- Carries and insulates one coil of a servo motor's stator. It is wound off the motor, then slid inward over a tooth.
- Tooth: 11 mm wide, 55 mm long along the shaft, square corners. Its shoe begins 34.2 mm from the shaft's axis; the yoke's flat face lies at 52 mm.
- Neighbouring coils: each has the sector 15° either side of its tooth. A 0.18 mm insulating film lines the sector's sides and the yoke.
- Coil: 44 turns of wire, 1.217 mm over its enamel, first layer of 12 turns.
- A ring-shaped circuit board rests on the bobbins, 9.2 mm beyond the end of the tooth.
- 200 V class winding, at about 140 °C.
- 240,000 a year.

Every tenth of plastic here takes room from copper, yet the winding runs at 140 °C. PPS with 40% glass stands that heat and flows into thin walls, so the tube's sides are at most 0.95 mm.

Along the tooth the bobbin is 17.48 mm, which fits between shoe and yoke with the film behind it. Two 1.1 mm cheeks leave 15.28 mm, and twelve wires need 14.6. The cheeks follow the narrowing sector: 17.9 mm wide at the shoe and 26.6 mm at the yoke. The outer one reaches 9.2 mm past the tooth, to carry the board.

The passage has 0.1 mm of play beside the tooth and 0.5 mm at each end, where its own corners are rounded and the tooth's are not. It is drafted from its middle toward both ends, for two cores that meet there; two slides form the channel. The tube's ends are crowned and its corners rounded 1.5 mm for the wire.

The part in build123d (millimetres):

```python
"""Bobbin. The origin is the middle of the inner cheek's face at the shoe, 34.3 mm from the shaft's axis; z runs outward along the tooth."""

import math
from build123d import *

DRAFT = 1.25  # only lean's default; the bobbin's own is BOBBIN_DRAFT
SHEET = 0.5
SHEETS = 110
STACK_L = SHEETS * SHEET
TOOTH_W = 11
SHOE_R = 34.2
YOKE_R = 52
BOBBIN_WALL, BOBBIN_END_WALL, BOBBIN_CROWN, BOBBIN_PLAY, BOBBIN_END_PLAY, CHEEK_T, BOBBIN_DRAFT = 0.95, 1.1, 0.7, 0.1, 0.5, 1.1, 0.55
BOBBIN_INSIDE_R, BOBBIN_OUTSIDE_R = 0.5, 1.5  # half a wall, and one wall more; the wire's own radius clears the first
BOBBIN_CHEEKS = [(17.9, 6), (26.6, 9.2)]  # inner and outer cheek: width, and length beyond the stack
LINER_T = 0.18
LINER_PLAY = 0.02


def outline(points, plane=Plane.XY):
    """A polygon; a third number at a corner is its radius."""
    if sum(a[0] * b[1] - a[1] * b[0] for a, b in zip(points, [*points[1:], points[0]])) < 0:
        points = points[::-1]
    with BuildSketch(plane) as sketch:
        Polygon(*[p[:2] for p in points], align=None)
        for radius in sorted({p[2] for p in points if len(p) == 3}):
            fillet([v for v in sketch.vertices() if any(p[2:] == (radius,) and math.dist(p[:2], (v.X, v.Y)) < 1e-4 for p in points)], radius)
    return sketch.sketch


def half_section(points):
    """A section in the XZ plane, through (x, z) points; here that of the winding's channel."""
    return outline(points, Plane.XZ)


def lean(height, angle=DRAFT):
    return height * math.tan(math.radians(angle))


BOBBIN_R = SHOE_R + BOBBIN_PLAY
LINER_ROOM = LINER_T + 2 * LINER_PLAY
BOBBIN_H = YOKE_R - LINER_ROOM - BOBBIN_R
BOBBIN_HALF = (TOOTH_W / 2 + BOBBIN_PLAY + BOBBIN_WALL, STACK_L / 2 + BOBBIN_END_PLAY + BOBBIN_END_WALL)


def bobbin_tube():
    (x, y), r = BOBBIN_HALF, BOBBIN_OUTSIDE_R
    return outline([(x, y, r), (0, y + BOBBIN_CROWN, 10), (-x, y, r), (-x, -y, r), (0, -y - BOBBIN_CROWN, 10), (x, -y, r)])


def bobbin_cheeks():
    """The two cheeks as plain plates; z runs outward along the tooth, y along the shaft."""
    with BuildPart() as cheeks:
        for (width, beyond), z in zip(BOBBIN_CHEEKS, (0, BOBBIN_H - CHEEK_T)):
            with BuildSketch(Plane.XY.offset(z)):
                RectangleRounded(width, STACK_L + 2 * beyond, beyond - 1)
            extrude(amount=CHEEK_T)
    return cheeks.part


def tube_rims(builder):
    """The edges in which the bobbin's tube meets the two ends of the winding's channel."""
    rim = bobbin_tube().wire()
    return [edge for edge in builder.edges() if abs((edge @ 0).Z - (edge @ 1).Z) < CHEEK_T and rim.distance_to(tuple(edge @ 0.5)[:2]) < 1e-3]


wide = BOBBIN_CHEEKS[1][0]
low, high, rise = CHEEK_T, BOBBIN_H - CHEEK_T, lean(wide, BOBBIN_DRAFT)
with BuildPart() as bobbin:
    add(bobbin_cheeks())
    extrude(half_section([(0, low), (wide, low - rise), (wide, high + rise), (0, high), (-wide, high + rise), (-wide, low - rise)]), STACK_L, both=True, mode=Mode.SUBTRACT)
    extrude(bobbin_tube(), BOBBIN_H)
    fillet(tube_rims(bobbin), BOBBIN_INSIDE_R)
    with BuildSketch(Plane.XY.offset(BOBBIN_H / 2)):  # the tooth's passage, cored from both ends
        RectangleRounded(TOOTH_W + 2 * BOBBIN_PLAY, STACK_L + 2 * BOBBIN_END_PLAY, BOBBIN_INSIDE_R)
    extrude(amount=BOBBIN_H / 2, both=True, taper=-BOBBIN_DRAFT, mode=Mode.SUBTRACT)

result = bobbin.part
```
